The fixed core of an outrunner motor: it joins stator and bearings to an aircraft's arm. Heights are in mm from the arm's top face.

- Arm: four M4 screws from below on a 30 circle, at 45° to the arm line, entering 5 mm.
- Two bearings, 6 × 15 × 5: one at 4 to 9, one at 23 to 28, fitted from opposite ends.
- Below the lower bearing, an 8 mm washer and a screw head turn with the shaft, down to 1.35.
- Stator: bore 19.1, from 12 to 26, with a flat 8.95 from the axis on the side facing the aircraft's centre. It is bonded on.
- Coils hang down to 9.4, from a radius of 12.3 outward.
- Three 3 mm leads leave side by side toward the centre.
- Thrust 37 N upward; torque 1.0 N m at peak.
- The rotor skirt above is 50 across. 8,000 a year.

Nearly every surface is round about one axis, so this is a lathe part in 6061-T6, with the holes, side cuts and flat milled afterwards.

The foot is 38 mm across and 6 thick, enough for 5 mm of M4 thread. Four 12 mm scallops lighten it; one lets the three leads out, which are 9 mm wide together. A shoulder of 22 mm lifts the stator to 12 mm and stays 1.3 mm clear of the coils.

The tube is 19 mm outside, with a 0.6 mm flat that sets the stator's angle. The peak torque is 105 N at its surface, or 0.13 MPa in a bond 14 mm high.

The bearing seats are 14.99 mm, a light press. Between them the bore drops to 13 mm, and both outer rings stop on those shoulders. Thrust pushes the lower bearing up against its shoulder, not out of its seat. A 15.6 mm recess below gives the washer and screw room to turn.

CAD program (CadQuery, mm):

```python
"""Motor base."""

import math
import cadquery as cq

MOTOR_PCD = 30
FOOT_D, FOOT_T, SCALLOP_D = 38, 6, 12
STATOR_Z = 12
SEAT_D, TUBE_D, TUBE_TOP, TUBE_BORE, RECESS_D = 22, 19, 28, 13, 15.6
BEARING_OD = 15
BEARING_W = 5
BEARINGS = (4, TUBE_TOP - BEARING_W)
HOUSING_D = BEARING_OD - 0.01
TUBE_FLAT = 0.6  # clocks the stator, with its leads toward the arm
LEAD_IN = 0.3


def polar(radius, angle):
    return radius * math.cos(math.radians(angle)), radius * math.sin(math.radians(angle))


def section(points):
    """A half section (radius, height) to revolve about Z."""
    return cq.Workplane("XZ").polyline(points).close()


FOOT_HOLES = [polar(MOTOR_PCD / 2, a) for a in (45, 135, 225, 315)]

seat, low, high, c = HOUSING_D / 2, BEARINGS[0] + BEARING_W, BEARINGS[1], LEAD_IN
base = section([(RECESS_D / 2, 0), (FOOT_D / 2, 0), (FOOT_D / 2, FOOT_T), (SEAT_D / 2, FOOT_T), (SEAT_D / 2, STATOR_Z), (TUBE_D / 2, STATOR_Z),
                (TUBE_D / 2, TUBE_TOP - c), (TUBE_D / 2 - c, TUBE_TOP), (seat + c, TUBE_TOP), (seat, TUBE_TOP - c), (seat, high), (TUBE_BORE / 2, high),
                (TUBE_BORE / 2, low), (seat, low), (seat, BEARINGS[0]), (RECESS_D / 2, BEARINGS[0] - 2 * c)]).revolve(360, (0, 0), (0, 1))

scallops = cq.Workplane("XY").polarArray(FOOT_D / 2, 0, 360, 4).circle(SCALLOP_D / 2).extrude(FOOT_T)
base = base.cut(scallops)  # one of them lets the leads out

foot_holes = cq.Workplane("XY").pushPoints(FOOT_HOLES).circle(2).extrude(FOOT_T)  # M4
base = base.cut(foot_holes)

flat = (
    cq.Workplane("XY")
    .box(TUBE_D, TUBE_D, TUBE_TOP, centered=(False, True, False))
    .translate((TUBE_FLAT - TUBE_D / 2 - TUBE_D, 0, STATOR_Z))
)
base = base.cut(flat)

result = base
```
